Keep sand and water out of a pool robot's charging socket between charges. The socket's nose is 9 mm across and stands 7 mm proud of a flange 15 mm across. Round it lies a cup about 16.5 mm wide inside, whose mouth is 7.5 mm ahead of the flange's face. Wet fingers must be able to pull the closure off, hundreds of times. It goes down to 2 m in chlorinated water and lies in the sun; 20,000 are needed a year.

Rubber that grips the nose needs neither thread nor catch. I choose EPDM, which stands chlorine and sun, and compression mould it from its open end.

The bore is 8.4 mm on a 9 mm nose, a stretch of 7 %: enough to seal, and still easy to pull. The bore is 7.3 mm deep, so the rim reaches the flange before the nose touches the end. At 2 m the water pushes the cap on with a little over 1 N (0.02 N/mm² × 64 mm²).

The rim is 14.4 mm across and stiffens the mouth; it leaves 1 mm all round in the cup. The head stands 2 mm out of the cup, and a tab 9 mm wide and 2 mm thick stands another 3.5 mm beyond it for the fingers.

CAD program (build123d, mm):

```python
"""Socket cap."""

import math
from functools import cache
from build123d import *

def tan(degrees):
    return math.tan(math.radians(degrees))


RIB_DRAFT = 0.65  # degrees; only slab's default, which the pull tab overrides
SOCKET_NOSE_D = 9
SOCKET_NOSE_L = 7


def profile(*points, on=Plane.XY):
    """A flat face through points; a third value rounds that corner."""
    face = Face(Wire.make_polygon([p[:2] for p in points]))
    for p in points:
        if len(p) > 2:
            face = face.fillet_2d(p[2], [face.vertices().sort_by_distance((*p[:2], 0))[0]])
    return on * face


def rectangle(x0, x1, y0, y1, z, r=0):
    return profile(*[(x, y, r) if r else (x, y) for x, y in ((x0, y0), (x1, y0), (x1, y1), (x0, y1))], on=Plane.XY.offset(z))


def slab(x0, x1, y0, y1, z0, z1, r=0, draft=RIB_DRAFT):
    """A block that has these sizes at z0 and narrows toward z1 by its draft."""
    d = abs(z1 - z0) * tan(draft)
    return Solid.make_loft([rectangle(x0, x1, y0, y1, z0, r).outer_wire(), rectangle(x0 + d, x1 - d, y0 + d, y1 - d, z1, r and r - d).outer_wire()], ruled=True)


def turned(*points):
    """The solid of revolution of a profile (r, z) about z."""
    return Solid.revolve(profile(*points, on=Plane.XZ), 360, Axis.Z)


@cache
def make_socket_cap():
    """z = 0 is the face of the socket's flange."""
    r = SOCKET_NOSE_D / 2 - 0.3
    with BuildPart() as cap:
        add(turned((r, 0), (7.2, 0), (7.2, 2), (6, 3), (5.8, 9.5, 1.2), (0, 9.5), (0, SOCKET_NOSE_L + 0.3), (r, SOCKET_NOSE_L + 0.3)))
        add(slab(-4.5, 4.5, -1, 1, 9, 13, 0.8, 2))  # pull tab
    return cap.part


result = make_socket_cap()
```
